- Locates a user's gripper finger on its jaw, so that fingers can be changed without setting them again.
- Jaw: seat 7 H8, 1.6 mm deep from the mounting face, around an M5 thread.
- Finger: a matching seat, 7 H8 and 1.6 mm deep, around the hole for the same M5 screw.
- Two are used under each finger, 20 mm apart. Together they may take the jaw's full 341 N sideways if the screws slip.
- Pushed in and pulled out by hand, indoors, by users who may leave it bare for months.
- 4,000 a year.

Two facing seats and a screw through the middle ask for a short tube. It is turned from stainless 303, which does not rust in its seat when left bare.

- The outside is 6.98, so it pushes into an H8 seat by hand with little play.
- At 3.0 long it is 0.2 shorter than the two seats together, so finger and jaw close face to face. It stands 1.4 out of the jaw.
- The 5.3 bore clears an M5 screw and leaves a wall of 0.84.
- Each sleeve takes 170 N on about 1.1 mm of height beyond its chamfer: 170 / (7 × 1.1) = 22 MPa.
- Both outer edges have a 0.3 chamfer, so either end goes in first.

The model, in CadQuery:

```python
"""Finger sleeve."""

import cadquery as cq

EDGE = 0.3  # edge break and lead-in
FINGER_SLEEVE = (7, 5.3, 3, 1.6)
SLEEVE_PLAY = 0.02


def centring_sleeve(d, bore, length):
    return (
        cq.Workplane("XY")
        .circle((d - SLEEVE_PLAY) / 2)
        .extrude(length)
        .edges("%CIRCLE")
        .chamfer(EDGE)
        .faces(">Z")
        .workplane(origin=(0, 0, 0))
        .hole(bore)
    )


result = centring_sleeve(*FINGER_SLEEVE[:3])
```
